Gas struts beside a hull help to lift its lid. Each strut end turns on a pin that stands out from a painted steel wall.

Measured outward from the wall's outer face:
- Wall: 5 mm thick at the lower end, 3 mm at the upper end, with a 12 mm hole in both. One pin must suit both, and nothing may stand out inside the thinner wall.
- Strut eye: bore 8.1 mm, 10 mm wide, its middle at 16 mm.
- The strut pushes with 200 N across the pin and swings as the lid opens.
- The eye must come off without harming pin or wall.
- The wall must stay watertight.
- Rain, soot and washing down.
- Four to a robot, 240 a year.

A stepped pin does the whole job, and it can be turned from bar with only the spigot left for the second side. It is S235, like the walls, so it welds to them.

The spigot is 11.9 mm in diameter and 3 mm long. It centres the pin in the 12 mm hole and ends flush with the thinner wall. A 16 mm collar covers the hole, and the weld round it closes the wall. The collar is 10.75 mm long and ends just short of the eye.

The eye turns on an 8 mm journal. A groove of 6 mm root diameter takes a snap-on clip, 10.5 mm beyond the collar, so the 10 mm eye has 0.5 mm of play and comes off with the clip. A coat of paint 0.06 mm thick would add 0.12 mm to the journal, and the eye has only 0.1 mm of clearance. So journal and groove must be masked when the wall is painted, and greased against rust before the eye goes on and again after washing down.

At the collar the journal bends with 200 × 5.25 = 1.05 N m, which is 21 MPa. At the wall, 200 × 16 = 3.2 N m give 8 MPa in the collar.

CAD program (CadQuery, mm):

```python
"""Strut pin."""

import cadquery as cq

HULL_Y = 260
STRUT_Y = 276

STRUT_SHOULDER = STRUT_Y - HULL_Y - 5.25

body = (
    cq.Workplane("XY")
    .circle(16 / 2)
    .extrude(STRUT_SHOULDER)
    .faces(">Z").edges().chamfer(0.5)
    .faces(">Z").workplane()
    .circle(8 / 2)
    .extrude(13.5)
    .faces(">Z").edges().chamfer(0.5)
    .faces("<Z").workplane()
    .circle(11.9 / 2)
    .extrude(3)
    .faces("<Z").edges().chamfer(0.5)
)

groove = (
    cq.Workplane("XY", origin=(0, 0, STRUT_SHOULDER + 10.5))
    .circle(10 / 2)
    .circle(6 / 2)
    .extrude(0.75)
)

result = body.cut(groove)
```
